Background: the return roller of a flat-belt conveyor that carries 30 mm workpieces in a classroom.

- Belt: 47 wide, 2 thick, with no edge guides, so the rollers must keep it central. It runs both ways at about 40 rpm of the roller.
- The drive roller is 30 mm in diameter; this one matches it.
- Side rails: inner faces 52 apart, outer faces 92 apart, with slots 13.5 wide for the shaft.
- Bearings: one 698 (8 × 19 × 6) at each side, starting at the rail's outer face. The roller turns with the inner rings and must locate them.
- Load: with the belt jammed and the motor at rated torque, up to 470 N across the roller.
- 200 pieces a year.

With no edge guides, the roller itself has to steer the belt. The middle 20 mm is a true 30 mm cylinder, and from there the body tapers to 29.6 at its ends. The body is 50 long: wider than the belt, and 1 mm clear of each rail.

Roller and shaft are turned in one piece from C45 and blackened. The cylindrical middle also gives the collet a hold for turning the second end true to the first.

A 10 mm neck runs through each rail's slot with 1.75 clearance. It ends level with the rail's outer face in a shoulder for the inner ring, followed by an 8 mm journal 7 long, chamfered 0.5. In a jam each bearing takes 235 N. At the body, 24 mm from the bearing's middle, that puts 235 × 24 / 98 = 57 MPa in the neck, which is low for this steel.

CAD program (CadQuery, mm):

```python
"""Idler roller."""

import cadquery as cq

EDGE = 0.5
POST = 20
RAIL_OFF = 36
RAIL_FACE = RAIL_OFF + POST / 2
ROLLER_D = 30
ROLLER_W = 50
ROLLER_NECK = 10
JOURNAL = 8
CROWN, CROWN_FLAT = 0.4, 20  # both rollers taper to their ends by this much, which tracks the belt
IDLER_END = RAIL_FACE + 7


def roller_half(end):
    """Radius and distance from the roller's middle, from the journal's end inward."""
    r, rim, body, shoulder = JOURNAL / 2, (ROLLER_D - CROWN) / 2, ROLLER_W / 2, RAIL_FACE
    return [
        (r - EDGE, end),
        (r, end - EDGE),
        (r, shoulder),
        (ROLLER_NECK / 2, shoulder),
        (ROLLER_NECK / 2, body),
        (rim - EDGE, body),
        (rim, body - EDGE),
        (ROLLER_D / 2, CROWN_FLAT / 2),
    ]


front_end = IDLER_END

profile = [
    (0, front_end),
    *roller_half(front_end),
    *[(r, -z) for r, z in roller_half(IDLER_END)[::-1]],
    (0, -IDLER_END),
]

result = cq.Workplane("XZ").polyline(profile).close().revolve(360, (0, 0), (0, 1))
```
